People start, stop and service a warehouse robot from a set of controls in its side. The controls must lie back from the surface, so that racks don't catch them. This part forms the pocket.

- Fits behind an opening of 168 x 80 in a 1.5 mm steel cover.
- A 2 mm front panel lies in it, its face 20 behind the cover's outside.
- Six controls pass through panel and pocket, in 22.3 mm holes. From the opening's middle, across and up: (-58, 19), (0, 15), (60, 19), (-58, -20), (0, -20), (58, -15).
- The deepest control reaches 45 behind the panel's face; the tallest, the stop button, stands 23 in front of it. A turning wheel starts 75 in from the cover's outside.
- Bears a hard slap on the stop button.
- 200 a year, painted with the cover.

The pocket is a shallow pan: one laser-cut cross of 1.5 mm DC01 with four sides bent up. It matches the cover in metal and thickness, so the two weld easily and take the same paint.

Inside it measures 168 x 80, the same as the opening, so the walls continue the cut edge. They are 24.5 mm high and end on the cover's inner face. That puts the floor 26 mm in, and the 2 mm panel brings its face to 24 mm. The deepest control then ends 69 mm in, 6 mm from the wheel.

The panel's face thus lies 4 mm deeper than the 20 mm asked, and that figure of the brief isn't met. The stop button is the reason: its head stands 23 mm in front of the panel, so at 20 mm it would stick out 3 mm from the cover, where a rack can catch it. At 24 mm it lies 1 mm back.

The panel and its controls move in with the floor, and neither they nor the cover's opening change shape.

The sides stop short of the corners. The bends can't collide there, and no corner needs welding or grinding; a narrow slot stays open at each.

The holes repeat the panel's pattern, so each control's nut clamps panel and floor together. A blow on the stop button goes into both.

The part in build123d (millimetres):

```python
"""Recess box. z = 0 is the floor's inside, where the panel lies; +z looks out through the opening, and +y is up."""

from build123d import *

SHEET, THIN_SHEET = 2, 1.5
RECESS = (168, 80)
RECESS_DEEP = 24  # to the panel's face; the stop button's head, 23 tall, stays 1 inside the cover
RECESS_RIM = RECESS_DEEP + SHEET - THIN_SHEET
CONTROLS = {"stop": (-58, 19), "gauge": (0, 15), "reset": (60, 19), "pendant": (-58, -20), "usb": (0, -20), "key": (58, -15)}  # from the recess's middle
PANEL_HOLE = 22.3


def folded(plane, middle_line, thickness):
    """The section of a sheet that is bent with an inside radius of one thickness."""
    with BuildSketch(plane) as section:
        with BuildLine():
            FilletPolyline(*middle_line, radius=1.5 * thickness)
        trace(line_width=thickness)
    return section.sketch


size = RECESS
seats = CONTROLS.values()

t, (w, h), rim = THIN_SHEET, size, RECESS_RIM
with BuildPart() as box:
    for plane, across, along in ((Plane.XZ, w, h), (Plane.YZ, h, w)):
        u = (across + t) / 2
        extrude(folded(plane, [(-u, rim), (-u, -t / 2), (u, -t / 2), (u, rim)], t), along / 2 - t, both=True)
    with Locations(*seats):
        Hole(PANEL_HOLE / 2, t)

result = box.part
```
